Three cast-epoxy bushings bring 33 kV through a transformer's cover. Each stands on a rubber gasket and has to be held down.

Heights are from the underside of the bushing's flange.

- The flange is 106 mm in diameter and 16 mm thick. Above it is a neck of 70 mm, with a 3 mm radius at its root, and then a narrower cone.
- A steel ring welded to the cover surrounds the flange. It is 116 mm inside and 164 mm outside, with four M10 threads on a 140 mm circle. Its top is at 16 mm when the gasket is squeezed as it should be.
- Press evenly on the brittle flange, and come to rest on the steel ring.
- Tank pressure lifts the bushing with up to 0.49 kN; the gasket's own force comes on top.
- Bolt heads, 6.4 mm high, must stay below the cable connector, which begins at 36 mm.
- It must go on with the bushing in place.
- Outdoors for decades. 600 a year.

The steel ring sets the gasket's squeeze, so the clamp only has to be a flat bridge from that ring to the epoxy. When its bolts are tight it lies on both, and more torque goes into steel, not resin.

A whole ring can be used, because nothing above the flange is wider than the 70 mm neck. Its 80 mm bore passes over the neck and its root radius, and still covers 13 mm of the flange all round. The outside is 164 mm, like the ring below, with four 11 mm holes on the 140 mm circle.

The flange's edge is only 17 mm inside the bolt circle. For that short lever I take a thickness of 6 mm, to be tested under the gasket's force. Bolt heads end at 16 + 6 + 6.4 = 28.4 mm, well under the connector.

Stainless 304 needs no paint that could creep under the bolts or chip at the edges. It is laser cut, then tumbled, since a burr would bite into the epoxy.

CAD program (OpenSCAD, mm):

```openscad
// HV clamp. z = 0 is its underside, which lies 16 above the underside of the bushing's flange.

$fn = 192;

CLAMP_RING_BORE = 80;
CLAMP_RING_T = 6;
HV_STOP_D = 164;
HV_CIRCLE = 140;

outside = HV_STOP_D;
bore = CLAMP_RING_BORE;
height = CLAMP_RING_T;
hole = 11;

// Places children on a circle, astride the centre lines.
module bolt_circle(d, count = 4) {
    for (k = [0 : count - 1])
        rotate(180 / count + k * 360 / count)
            translate([d / 2, 0])
                children();
}

linear_extrude(height = height)
    difference() {
        circle(d = outside);
        circle(d = bore);
        bolt_circle(HV_CIRCLE)
            circle(d = hole);
    }
```
